We need the upper skin of a small inspection aircraft. Datum: x forward, y = 0 in the middle, z up, in mm.

It meets the body at z = 114 (x = -66), 109.3 (52), 108.5 (82), 112.8 (124) and 118.3 (154); the body's half width is 34 at the tail, 36 at x = 52, 43 at 80 and 40 at 157. End plates close it along arcs that bulge outward: at the tail x = -70 in the middle, radius 127.2, and at the nose x = 162.7, radius 100.2.

Two cameras (x = -58.5 and 68) and a lamp lens (x = 18) have 13 mm flanges, 3 thick, with tops at z = 124.7, 131.7 and 129.8. Screws of 1.7 mm come from below at (-43, ±26) and (56, ±26), z = 108.3, and (147.5, ±31), z = 113.

A 333 g accessory pulls at 3 g on M2.5 threads at (129.5, ±29.3), z = 127. Its USB-C socket is at (131, 0), z = 131.6; when not in use it is shut by a soft cap, 24.1 x 14.1 mm, that grips a 19.5 x 9.5 mm collar. Satellite signals must pass. Light rain; 15,000 a year.

Satellite signals rule out metal and carbon fibre, and 15,000 a year pays for a mould. I take PC-ABS with a 1.4 mm wall: tough, and stable enough for the long seam.

The mould opens vertically, so every boss hangs straight down from the roof with draft. The six screw bosses end at the given heights and have 1.35 mm pilot holes.

Each camera or lens drops into a 13.05 mm bore, 3 mm deep, in a 16 mm collar. Its flange rests on a shoulder, so pressure from above doesn't load the glue. A small fin behind the rear camera rises 2.7 mm above its flange and takes knocks.

The accessory pulls with 0.333 x 9.81 x 3 = 10 N, 5 N a thread. That is little, but soft plastic threads would wear, so 3.5 mm holes take pressed metal inserts. These bosses are closed below, which keeps rain out. Round the USB-C socket a collar rises 2.6 mm above its land, so that water on the roof runs past. The collar is open above, so it is the cap that keeps falling rain out.

The part in CadQuery (millimetres):

```python
"""Top cover."""

import math
import cadquery as cq

SIDES = (1, -1)  # left, right
DRAFT = 1
PILOT = 1.35
POST = 3.8
PILOT_DEPTH = 4.3
STERN, NOSE, END_R, BEZEL = -72.8, 165.5, (130, 103), 2.8  # both ends are arcs, closed by a plate
HULL_EDGE = 3
PLAN = [(-68.2, 34.2), (-10, 35.8), (52, 36.3), (80, 43.2), (120, 42.6), (157.5, 39.8)]
CREST = [(-90, 121.6, 1.1, 20, 0.9), (-20, 127.2, 1, 23.5, 1.6), (50, 130.8, 1, 26.5, 2.3), (115, 131.7, 1.06, 23, 1.2), (175, 128, 1.2, 21, 0.7)]  # x, height, breadth; y and drop of the crease
CROWN = [(35, 7.2), (43, 13.3), (52, 21)]  # outside the crease: y, drop below the crest
SEAM = [(-66, 114), (52, 109.3), (82, 108.5), (124, 112.8), (154, 118.3)]
COVER_WALL = 1.4
TOP_SEATS = [(-58.5, 124.7), (18, 129.8), (68, 131.7)]  # rear fisheye, beacon, front fisheye
SEAT_D, SEAT_DEPTH, SEAT_BORE, SEAT_BOSS, SEAT_HEIGHT = 13.05, 3, 10.5, 16, 4.3
PORT_X, PORT_Z, PORT_CAP = 131, 131.6, (24.5, 14.5, 4.4)
INSERT_AT, INSERT_Z, INSERT = (129.5, 29.3), 127, (3.5, 4)  # M2.5 threads for the accessory's two thumb screws
NOSE_SCREW, NOSE_BOSS_Z = (147.5, 31), 113
DECK_SCREWS, DECK_SEAT_Z = [(-43, 26), (56, 26)], 108.3


def rise(angle):
    return math.tan(math.radians(angle))


def oblong(length, width, r, inset=0):
    return cq.Sketch().rect(length - 2 * inset, width - 2 * inset).vertices().fillet(r - inset)


def prism(length, width, r, x, z0, z1, draft=0):
    """The outline stands at z0 and narrows toward z1 by the draft."""
    base = cq.Workplane("XY", origin=(x, 0, z0))
    if not draft:
        return base.placeSketch(oblong(length, width, r)).extrude(z1 - z0)
    end = oblong(length, width, r, abs(z1 - z0) * rise(draft))
    return base.placeSketch(oblong(length, width, r), end.moved(cq.Location(cq.Vector(0, 0, z1 - z0)))).loft(ruled=True)


def turned(profile, at=(0, 0)):
    """A solid of revolution about a vertical axis from corners (radius, z)."""
    return cq.Workplane("XZ", origin=(at[0], at[1], 0)).polyline(profile).close().revolve(360, (0, 0, 0), (0, 1, 0))


def peg(d, z0, z1, draft=0, at=(0, 0)):
    """Round, d across at z0, narrowing toward z1 by the draft."""
    return turned([(0, z0), (d / 2, z0), (d / 2 - abs(z1 - z0) * rise(draft), z1), (0, z1)], at)


def plan_wire(z, inset):
    left = [(x, y - inset) for x, y in PLAN]
    left[0] = (left[0][0] + inset, left[0][1])
    left[-1] = (left[-1][0] - inset, left[-1][1])
    right = [(x, -y) for x, y in left]
    return (
        cq.Workplane("XY", origin=(0, 0, z))
        .moveTo(*left[0])
        .threePointArc(left[1], left[2])
        .lineTo(*left[3])
        .threePointArc(left[4], left[5])
        .threePointArc((NOSE - inset, 0), right[5])
        .threePointArc(right[4], right[3])
        .lineTo(*right[2])
        .threePointArc(right[1], right[0])
        .threePointArc((STERN + inset, 0), left[0])
        .wire()
        .val()
    )


def plan_body(inset):
    """The outline from above, narrowing upward."""
    wires = [plan_wire(z, inset + (z - 112) * rise(1.5)) for z in (92, 136)]
    return cq.Workplane(obj=cq.Solid.makeLoft(wires, True))


def dome(inset=0):
    sections = []
    for x, crest, breadth, *crease in CREST:
        half = [crease, *((y * breadth, drop) for y, drop in CROWN)]
        left, right = (
            [cq.Vector(x, s * y, crest - drop - inset * math.hypot(1, drop / y * 1.8)) for y, drop in half]
            for s in SIDES
        )
        feet = [left[-1], cq.Vector(x, left[-1].y, 80), cq.Vector(x, right[-1].y, 80), right[-1]]
        roof = [
            cq.Edge.makeSpline(points, parameters=list(range(len(points))))
            for points in (right[::-1], [right[0], cq.Vector(x, 0, crest - inset), left[0]], left)
        ]
        sections.append(cq.Wire.assembleEdges([*roof, *(cq.Edge.makeLine(a, b) for a, b in zip(feet, feet[1:]))]))
    return cq.Workplane(obj=cq.Solid.makeLoft(sections))


def upper_hull(inset=0):
    hull = dome(inset).intersect(plan_body(inset))
    roof = [face for face in hull.faces().vals() if face.normalAt().z > 0.5]
    edges = [edge for face in roof for edge in face.Edges()]
    rim = [edge for edge in edges if sum(edge.isSame(other) for other in edges) == 1]
    return hull.newObject(rim).fillet(HULL_EDGE - inset)


def above_seam(shift=0):
    line = [(-120, SEAM[0][1]), *SEAM, (220, SEAM[-1][1])]
    points = [*((x, z + shift) for x, z in line), (220, 190), (-120, 190)]
    return cq.Workplane("XZ").polyline(points).close().extrude(90, both=True)


def end_rooms():
    """Where the bezels of tail and nose sit. The cover ends against them with draft."""
    rooms = []
    for way, x, radius in zip((-1, 1), (STERN, NOSE), END_R):
        inner = peg(2 * (radius - BEZEL + 14 * rise(0.6)), 102, 140, 0.6, (x - way * radius, 0))
        rooms.append(cq.Workplane("XY", origin=(x - way * 2, 0, 102.5)).rect(24, 92).extrude(27).cut(inner))
    return rooms


def lens_seat(body, x, z):
    """A collar with a shoulder for a fisheye or a lamp's lens."""
    collar = [
        (0, z),
        (SEAT_BOSS / 2 - 0.4, z),
        (SEAT_BOSS / 2 + 0.2, z - (SEAT_HEIGHT - 2.7)),
        (SEAT_BOSS / 2, z - SEAT_HEIGHT),
        (0, z - SEAT_HEIGHT),
    ]
    return (
        body.union(turned(collar, (x, 0)))
        .cut(peg(SEAT_D, z + 2, z - SEAT_DEPTH, at=(x, 0)))
        .cut(peg(SEAT_BORE, z - (SEAT_HEIGHT + 2), z, 1, at=(x, 0)))
    )


def guard_fin(x, z, height, reach):
    """The fin that guards a fisheye against knocks."""
    slope = [
        (x + reach * 0.25, z + height + 0.3),
        (x + reach * 1.1, z + height + 0.3),
        (x + reach * 1.1, z + height * 0.35),
    ]
    fin = prism(reach, 1.8, 0.6, x + reach / 2, z, z + height, 2)
    return fin.cut(cq.Workplane("XZ").polyline(slope).close().extrude(2, both=True))


cover = upper_hull().cut(upper_hull(COVER_WALL)).intersect(above_seam(0.05))
for room in end_rooms():
    cover = cover.cut(room)
for x, z in TOP_SEATS:
    cover = lens_seat(cover, x, z)
cover = cover.union(guard_fin(STERN + BEZEL + 0.4, 122.4, 5, 3.4))

# Collar of the accessory socket, USB Type-C
cover = (
    cover.union(prism(PORT_CAP[0], PORT_CAP[1], 7, PORT_X, PORT_Z - 1.7, PORT_Z, 2))
    .union(prism(19.5, 9.5, 4.5, PORT_X, PORT_Z, PORT_Z + 2.6))
    .cut(prism(16.5, 6.5, 3, PORT_X, PORT_Z + 3, PORT_Z, 1))
    .cut(prism(9, 3.3, 1.5, PORT_X, PORT_Z - 3, PORT_Z + 1))
)

post_limit = upper_hull(0.5)
for side in SIDES:
    at, foot = (INSERT_AT[0], side * INSERT_AT[1]), INSERT_Z - INSERT[1]
    cover = (
        cover.union(peg(2 * INSERT[0], foot - 2.2, 133, -DRAFT, at).intersect(post_limit))
        .cut(peg(INSERT[0] + 0.7, INSERT_Z, 135, -DRAFT, at))
        .cut(peg(INSERT[0], foot, INSERT_Z, at=at))
        .cut(peg(2.8, foot - 1, foot, at=at))
    )
    for (x, y), z in (*((screw, DECK_SEAT_Z) for screw in DECK_SCREWS), (NOSE_SCREW, NOSE_BOSS_Z)):
        cover = cover.union(peg(POST - 0.2, z, 133, -0.6, (x, side * y)).intersect(post_limit))
        cover = cover.cut(peg(PILOT, z - 1, z + PILOT_DEPTH + 3, at=(x, side * y)))

result = cover
```
